This part joins a gear motor to a 120 mm drive wheel; 3,000 a year. Positions run from the motor end of a fixed bearing housing, 40 mm long:

- Motor shaft: 8 mm, reaching to 17.5 mm, with a 1 mm deep flat from 2.5 mm on.
- Access for a hex key: a 6 mm side hole in the housing at 11 mm.
- Two 608 bearings (8 x 22 x 7) at 23 to 30 and 33 to 40 mm, with a 3 mm spacer between the inner rings.
- Wheel hub: 40 to 52 mm, with a 6.1 mm square hole whose corners are cut to 8.2 mm diameter. It bears on the outer bearing's inner ring.

Peak torque is 2.7 N m. A side push of 60 N acts at the floor, 60 mm below the axis. The motor shaft may carry torque only, and the wheel must come off alone.

The bearings must carry the wheel, so motor shaft and wheel meet in one stiff piece that both bearings hold. It is turned from stainless steel 303 and runs from 0.5 to 51.5 mm.

At the motor end it is 16 mm thick, with a reamed 8 mm socket 18.5 mm deep. An M4 set screw at 11 mm bears on the shaft's flat, in line with the key hole. A 12 mm collar then meets only the inner ring at 23 mm. The bearing seat is ground to 8.005 mm, a light press fit.

Four flats leave a 6 mm square for the hub. An M4 thread in the end takes a screw that clamps hub, rings and spacer against the collar. The axle ends 0.5 mm inside the hub's face, so the clamp closes.

The side push gives 60 × 60 = 3,600 N mm. On the square with its thread, about 23 mm³ across the corners, that is some 155 N/mm².

The model, in CadQuery:

```python
"""Wheel axle. z = 0 is its motor end, 0.5 mm inside the housing's motor end; SET_SCREW_AT runs from the housing's."""

import cadquery as cq

SET_SCREW_AT = 11
AXLE, AXLE_SOCKET, AXLE_SQUARE = ((16, 21.5), (12, 1), (8.005, 28.5)), 18.5, 6  # k5 in its bearings
HUB_BOSS = 12
EDGE = 0.5

LENGTH = sum(long for _, long in AXLE)
SQUARE_FROM = LENGTH - HUB_BOSS + 0.5


def drilled(d, depth):
    """A blind hole with the drill's point."""
    return (
        cq.Workplane("XZ")
        .polyline([(0, 0), (d / 2, 0), (d / 2, depth), (0, depth + 0.3 * d)])
        .close()
        .revolve(360, (0, 0), (0, 1))
    )


(body_d, body_long), (groove_d, groove_long), (shaft_d, _) = AXLE
groove_end = body_long + groove_long

# The outline (r, z), with a lead-in on each corner that stands out. Grooves stay sharp.
axle = (
    cq.Workplane("XZ")
    .polyline([
        (0, 0),
        (body_d / 2 - EDGE, 0),
        (body_d / 2, EDGE),
        (body_d / 2, body_long),
        (groove_d / 2, body_long),
        (groove_d / 2, groove_end),
        (shaft_d / 2, groove_end),
        (shaft_d / 2, LENGTH - EDGE),
        (shaft_d / 2 - EDGE, LENGTH),
        (0, LENGTH),
    ])
    .close()
    .revolve(360, (0, 0), (0, 1))
)

axle = axle.cut(drilled(8, AXLE_SOCKET))  # takes the motor's shaft

# a blind hole from the wheel's end, and its thread at the major diameter
axle = axle.cut(drilled(3.3, 12).rotate((0, 0, 0), (1, 0, 0), 180).translate((0, 0, LENGTH)))
axle = axle.cut(cq.Workplane("XY", origin=(0, 0, LENGTH)).circle(4 / 2).extrude(-10))

axle = axle.cut(cq.Workplane("YZ", origin=(0, 0, SET_SCREW_AT - 0.5)).circle(2).extrude(10))  # tapped M4

# the square that drives the wheel
axle = axle.cut(
    cq.Workplane("XY", origin=(0, 0, SQUARE_FROM))
    .rect(2 * shaft_d, 2 * shaft_d)
    .rect(AXLE_SQUARE, AXLE_SQUARE)
    .extrude(LENGTH - SQUARE_FROM)
)

result = axle
```
